- Job: the upper thigh member of an air-driven leg exoskeleton. It joins the hip plate to the thigh bar and carries two valves.
- Datum: hip pivot; x down the thigh, z forward. Hip plate and thigh bar both lie on its inner face.
- Hip plate: two M5 bolts at x 32, z 0 and 20.
- Thigh bar: M5 screws at x 228 and 256, z 0 and 20.
- Knee valve, outer face: two M4 screws at x 128 and 148, z 4.
- Hip valve, inner face: two M3 screws at x 116 and 132, z 31.
- Loads: two cylinders, each 226 N, act 34 mm inboard of the inner face and bend the member sideways. A fall adds up to 120 N m in the leg's plane.
- Depth outboard of the inner face: at most 20 mm.
- One piece must serve right and left legs. Ten a year.

The sideways bending decides the section. To the middle of a 15 mm deep member the lever is 41.5 mm, so two cylinders give 2 × 226 × 41.5 = 18.8 N m.

A stock 60 × 15 mm tube with 1.5 mm walls, in 6063-T6, takes this with about 20 MPa. In the leg's plane its 60 mm depth takes 120 N m with under 50 MPa. A solid bar of that size would weigh over four times as much.

The tube is sawn to 244 mm, from x 22 to 266, and drilled in a jig. Every hole goes through both walls, so the same tube serves the other leg. It isn't turned over for that, as the valves' holes lie off its middle line: with the same end up and the same edge forward, its outer face becomes the inner one.

The frame screws get 5.5 mm holes. They need solid blocks bonded inside, or the thin walls would be squeezed together.

A 1.5 mm wall holds only two turns of an M4 thread, so the valves get rivet nuts, in 6 mm holes for M4 and 5 mm holes for M3.

The model, in FreeCAD:

```python
"""Thigh tube."""

import FreeCAD as App
import Part
from FreeCAD import Vector

THIGH_MID = 10
THIGH_T = 15
THIGH_WALL = 1.5
CLEAR = {3: 3.4, 4: 4.5, 5: 5.5, 6: 6.6}
KNEE_VALVE = {"screw": 4, "hole_x": 10, "hole_z": -13}
HIP_VALVE = {"screw": 3, "hole_x": 8, "hole_z": -9}
KNEE_VALVE_AT, HIP_VALVE_AT = (138, 17), (124, 22)
RIVET_NUTS = {3: {"hole": 5}, 4: {"hole": 6}}  # they hold the valves on the thigh tube
THIGH_TUBE_X, THIGH_TUBE_W = (22, 266), 60
ROWS = (THIGH_MID - 10, THIGH_MID + 10)
HIP_BOLT_X = 32
LENGTH_STEP = 14
BLOCK_SCREW_X = 256
TAIL_X = BLOCK_SCREW_X - 2 * LENGTH_STEP


def holes(diameter, places):
    return [Part.makeCylinder(diameter / 2, 2 * THIGH_T, Vector(x, -THIGH_T, z), Vector(0, 1, 0)) for x, z in places]


def valve_screws(valve, at, upright=1):
    return [(at[0] + side * valve["hole_x"], at[1] + upright * valve["hole_z"]) for side in (-1, 1)]


def tube_holes():
    """Diameters and places of the holes; all pass through both walls, so that one tube serves either leg."""
    return [(CLEAR[5], [(x, z) for x in (HIP_BOLT_X, TAIL_X, BLOCK_SCREW_X) for z in ROWS]),
            (RIVET_NUTS[KNEE_VALVE["screw"]]["hole"], valve_screws(KNEE_VALVE, KNEE_VALVE_AT)),
            (RIVET_NUTS[HIP_VALVE["screw"]]["hole"], valve_screws(HIP_VALVE, HIP_VALVE_AT, -1))]


def bar(thickness, width):
    return Part.makeBox(THIGH_TUBE_X[1] - THIGH_TUBE_X[0], thickness, width,
                        Vector(THIGH_TUBE_X[0], -thickness / 2, THIGH_MID - width / 2))


tube = bar(THIGH_T, THIGH_TUBE_W).cut(bar(THIGH_T - 2 * THIGH_WALL, THIGH_TUBE_W - 2 * THIGH_WALL))
for diameter, places in tube_holes():
    tube = tube.cut(holes(diameter, places))

result = tube
Part.show(result)
```
